- Outer body of a robot arm's joint. It holds a motor-and-reducer cartridge and carries the neighbouring link square to it.
- Datum: where the joint's axis and the link's axis cross.
- Cartridge, entering from the output end: flange 100.4 across that seats at −43, body 87 behind it; twelve M3 screws on a 92 circle and a 3 mm clocking pin. Behind it follow parts up to 86.8 across, and up to 85 from +32.5 on.
- Output seal: runs in a 101 bore at −60.
- Link: a cup 105 outside, 90 inside and 10 deep, its rim 58 from the joint's axis; sixteen radial M4 screws 5.5 from the rim, and a 3 mm pin.
- Rear cap: on a plane tilted 8 degrees that crosses the axis at +50; three M3 screws on a 94 circle.
- Cables pass from joint to link.
- 180 N m peak, 240 in a power failure.
- 180 a year.

Two hollow barrels crossing at right angles would waste most of a milled block. A sand casting in A356, poured round a core, gives the shape and the cable's way through in one go, and 180 a year carry the pattern.

The wall is 4.5, chosen for a sound casting; milling the seal's bore thins it to 3 at the mouth, which carries only the seal. Strength asks for less: 240 N m on the branch, 105 outside and 96 inside, is about 7 MPa. An 8 mm blend joins the barrels, and the core comes out through the three openings.

Only the mating faces and the bores are milled, from three sides:

- **Output end:** the 101 seal bore and, at −43, a seat ring 10 thick with an 87 bore. It alone locates the cartridge.
- **Branch:** a spigot of 89.95, 9.5 long, so that the link meets the shoulder and not the cup's floor. Its 72 bore lets the cables through. The sixteen M4 threads round it point at the link's axis, so they are drilled and tapped in a further setting, with the casting indexed about that axis.
- **Rear:** the tilted face and an 86 bore, which clears the parts behind.

The model, in FreeCAD:

```python
"""Large housing."""

import math
import FreeCAD as App
import Part
from FreeCAD import Vector

SLIP = 0.05
RING_GAP = 0.5
PIN_OUT = 3

# housing and links
ring, belly, blend, mouth, branch = 105, 113, 8, -60, 58
rear, slant, top = 50, 8, 71
ring_screw, ring_screws, ring_screw_z = 4, 16, 5.5
cap_pcd, cap_screw = 94, 3
wall, spigot, spigot_bore, cup, pin = 4.5, 90, 72, 10, 3
rear_bore, rear_ring = 86, 9
# carrier
mouth_bore, seat, seat_ring, body = 101, -43, 10, 87
flange_pcd, flange_screw, flange_screws = 92, 3, 12

UP, DOWN = Vector(0, 0, 1), Vector(0, 0, -1)
SLOPE = math.tan(math.radians(slant))


def polar(r, angle, z=0):
    return Vector(r * math.cos(math.radians(angle)), r * math.sin(math.radians(angle)), z)


def circle_of(pcd, count, z=0, start=0):
    return [polar(pcd / 2, start + 360 * k / count, z) for k in range(count)]


def make_turned(points):
    """A round piece through (diameter, z) points."""
    corners = [Vector(d / 2, 0, z) for d, z in points]
    face = Part.Face(Part.makePolygon(corners + corners[:1]))
    return face.revolve(Vector(0, 0, 0), UP, 360)


def on_branch(shape):
    """At the shoulder of the housing's branch; z points out along its spigot."""
    place = App.Placement(Vector(branch, 0, 0), App.Rotation(Vector(1, 0, 1), 180))
    return shape.transformed(place.toMatrix())


def behind_rear(above=0):
    """All that lies beyond the slanted seam between housing and cap."""
    block = Part.makeBox(300, 300, 200, Vector(-150, -150, above))
    place = App.Placement(Vector(0, 0, rear), App.Rotation(Vector(0, 1, 0), -slant))
    return block.transformed(place.toMatrix())


def make_barrel(inset=0):
    end = rear + belly / 2 * SLOPE + 5
    low = Vector(ring / 2 + 1 - inset, 0, mouth)
    bend = Vector(belly / 2 + 0.5 - inset, 0, 5)
    high = Vector(belly / 2 - 1 - inset, 0, end)
    # the bend is rounded
    r = 8 * belly
    to_low, to_high = (low - bend).normalize(), (high - bend).normalize()
    half = (math.pi - to_low.getAngle(to_high)) / 2
    first = bend + to_low * (r * math.tan(half))
    last = bend + to_high * (r * math.tan(half))
    middle = bend + (to_low + to_high).normalize() * (r / math.cos(half) - r)
    arc = Part.Arc(first, middle, last).toShape()
    rest = Part.makePolygon([last, high, Vector(0, 0, end), Vector(0, 0, mouth), low, first])
    return Part.Face(Part.Wire([arc] + rest.Edges)).revolve(Vector(0, 0, 0), UP, 360)


def housing_room():
    """The cored room between the reducer's seat and the cap's flange."""
    inner = branch - wall
    side = on_branch(make_turned([
        (0, -branch), (belly - 3 - 2 * wall, -branch), (ring - 2 * wall, inner - branch - 4),
        (spigot_bore - 1, inner - branch), (0, inner - branch)]))
    below = Part.makeBox(300, 300, 100, Vector(-150, -150, seat + seat_ring - 100))
    return make_barrel(wall).fuse(side).cut(below).cut(behind_rear(-rear_ring))


def housing_body():
    """The barrel and its branch, blended."""
    flare = on_branch(make_turned([(0, -branch), (belly - 3, -branch), (ring, 0), (0, 0)]))
    blended = make_barrel().fuse(flare).removeSplitter()
    seam = [e for e in blended.Edges if not isinstance(e.Curve, (Part.Circle, Part.Line))]
    return blended.makeFillet(blend, seam)


def seat_holes():
    spots = circle_of(flange_pcd, flange_screws, seat, 180 / flange_screws)
    holes = [Part.makeCylinder(flange_screw / 2, seat_ring, at, UP) for at in spots]
    holes.append(Part.makeCylinder((pin + SLIP) / 2, PIN_OUT + 1, Vector(-flange_pcd / 2, 0, seat), UP))
    return holes


def rear_holes():
    spots = [Vector(p.x, p.y, rear + p.x * SLOPE + 0.3) for p in circle_of(cap_pcd, 3)]
    return [Part.makeCylinder(cap_screw / 2, rear_ring + 1, at, DOWN) for at in spots]


def spigot_holes():
    """Holes toward the axis, evenly spaced round the spigot, and one for the pin in its shoulder."""
    depth = (spigot - spigot_bore) / 2 + 0.5
    holes = []
    for k in range(ring_screws):
        a = (k + 0.5) * 360 / ring_screws
        holes.append(Part.makeCylinder(ring_screw / 2, depth, polar((spigot - SLIP) / 2, a, ring_screw_z), polar(-1, a)))
    holes.append(Part.makeCylinder((pin + SLIP) / 2, PIN_OUT + 1, Vector((ring + spigot) / 4, 0, 0), DOWN))
    return [on_branch(h) for h in holes]


spigot_d, spigot_l = spigot - SLIP, cup - RING_GAP
spigot_plug = on_branch(make_turned([
    (0, 0), (spigot_d, 0), (spigot_d, spigot_l - 0.5), (spigot_d - 1, spigot_l), (0, spigot_l)]))

housing = housing_body().fuse(spigot_plug).removeSplitter()
housing = housing.cut(behind_rear())
housing = housing.cut(housing_room())
housing = housing.cut(Part.makeCylinder(rear_bore / 2, top))
housing = housing.cut(Part.makeCylinder(spigot_bore / 2, branch, Vector(branch / 2, 0, 0), Vector(1, 0, 0)))
housing = housing.cut(make_turned([
    (0, mouth), (mouth_bore + 1, mouth), (mouth_bore, mouth + 0.5), (mouth_bore, seat),
    (body + 1, seat), (body, seat + 0.5), (body, seat + seat_ring + 1), (0, seat + seat_ring + 1)]))
for hole in seat_holes() + rear_holes() + spigot_holes():
    housing = housing.cut(hole)

result = housing.removeSplitter()
Part.show(result)
```
